Inside a robot's domed head, one part must hold a ball camera looking forwards and a small circuit board behind it.

Datum: centre of the flat ring under the head; x sideways, y to the rear, z up.
- Ring: M5 screws at x ±53, y 53; a 32 mm cable hole at y 36 continues upwards
- Camera: 0.73 kg, axis level at z 66; a 2 mm plastic cup lies behind it, with its back at y 8
- Three M4 screws from behind, on an 80 mm circle, one straight up; the cup's 24 mm cable port, at the middle, must stay open
- The cup's back has a moulding scar, up to 6 mm wide, 24 mm below the axis
- Ball centre at y −68; jolts of 3 g
- Board: M3 stand-offs at x ±43, y 63 and 97
- Dome inside: 127 mm radius about z 33
- 300 a year

Two faces at right angles are needed, one for the camera and one on the ring, so a single fold does the job. I cut the bracket from 2 mm 5052-H32 and fold it once.

The upright's front is at y 8, where the cup ends. It is 126 mm wide and reaches z 119, so the cup's floor is backed beyond all three screws. The foot runs back to y 104, under the whole board, and its corners stay inside the dome.

A 3 g jolt on the camera is 21 N. Upwards, it bends the foot beside the cable hole, 104 mm behind the ball's centre: 2,200 N mm on 94 × 2² / 6 = 63 mm³, or 35 MPa.

The upright has three 4.5 mm holes, a 24 mm port in line with the cup's, and an 8 mm hole where the cup's scar stands, so the cup lies flat. The foot has two 5.5 mm holes, the 32 mm cable hole, and four reamed 4.2 mm holes for pressed-in board pillars.

The part in CadQuery (millimetres):

```python
"""Camera bracket."""

import math
import cadquery as cq

CORNERS = ((1, -1), (-1, -1), (1, 1), (-1, 1))
CLEAR = {3: 3.4, 4: 4.5, 5: 5.5, 6: 6.6, 8: 9}  # clearance holes, ISO 273 medium
CAMERA_Y = -68
CAMERA_Z = 1567
BEZEL_T = 2
NECK_TOP = 1501
NECK_PCD, NECK_HOLE, NECK_HOLE_Y = 150, 32, 36
NECK_SCREWS = [(x * NECK_PCD / 2 * math.sqrt(0.5), y * NECK_PCD / 2 * math.sqrt(0.5)) for x, y in CORNERS]
BRACKET_W, BRACKET_T, BRACKET_FOOT, BRACKET_TOP = 126, 2, 104, 1620
CAMERA_BACK = 74
CAMERA_SCREW_R = 40
CAMERA_PORT = 24
BRACKET_Y = CAMERA_Y + CAMERA_BACK + BEZEL_T  # the front of its upright
BEZEL_GATE, GATE_RELIEF_D = (0, CAMERA_Z - 24), 8  # the scar of the bezel's gate stands in a hole of the bracket
PILLAR_D = 4.2
HEAD_BOARD = (96, 44)
HEAD_BOARD_Y = 80
BOARD_HOLE_IN = 5


def camera_screws():
    """Places (x, z) on the upright."""
    return [
        (CAMERA_SCREW_R * math.sin(math.radians(a)), CAMERA_Z + CAMERA_SCREW_R * math.cos(math.radians(a)))
        for a in (0, 120, 240)
    ]


def holes(plane, pattern):
    """Round holes through the sheet from {diameter: places}."""
    tools = cq.Workplane(plane)
    for d, places in pattern.items():
        tools = tools.pushPoints(places).circle(d / 2).extrude(BRACKET_T)
    return tools


def board_holes(size, y=0):
    return [(a * (size[0] / 2 - BOARD_HOLE_IN), y + b * (size[1] / 2 - BOARD_HOLE_IN)) for a, b in CORNERS]


height = BRACKET_TOP - NECK_TOP
rear = BRACKET_Y + BRACKET_T
bracket = (
    cq.Workplane("YZ")
    .polyline([
        (BRACKET_Y, 0),
        (BRACKET_FOOT, 0),
        (BRACKET_FOOT, BRACKET_T),
        (rear, BRACKET_T),
        (rear, height),
        (BRACKET_Y, height),
    ])
    .close()
    .extrude(BRACKET_W / 2, both=True)
)
# bent at one thickness inside
bracket = bracket.edges(cq.selectors.NearestToPointSelector((0, rear, BRACKET_T))).fillet(BRACKET_T)
bracket = bracket.edges(cq.selectors.NearestToPointSelector((0, BRACKET_Y, 0))).fillet(2 * BRACKET_T)
bracket = bracket.edges("|Y and >Z").fillet(40)
bracket = bracket.edges("|Z and >Y").fillet(12)

foot_pattern = {
    CLEAR[5]: NECK_SCREWS[2:],
    NECK_HOLE: [(0, NECK_HOLE_Y)],
    PILLAR_D: board_holes(HEAD_BOARD, HEAD_BOARD_Y),
}
upright_pattern = {
    CLEAR[4]: camera_screws(),
    CAMERA_PORT: [(0, CAMERA_Z)],
    GATE_RELIEF_D: [BEZEL_GATE],
}
bracket = bracket.cut(holes(cq.Plane.XY(), foot_pattern))
bracket = bracket.cut(holes(cq.Plane.XZ(origin=(0, rear, -NECK_TOP)), upright_pattern))

result = bracket
```
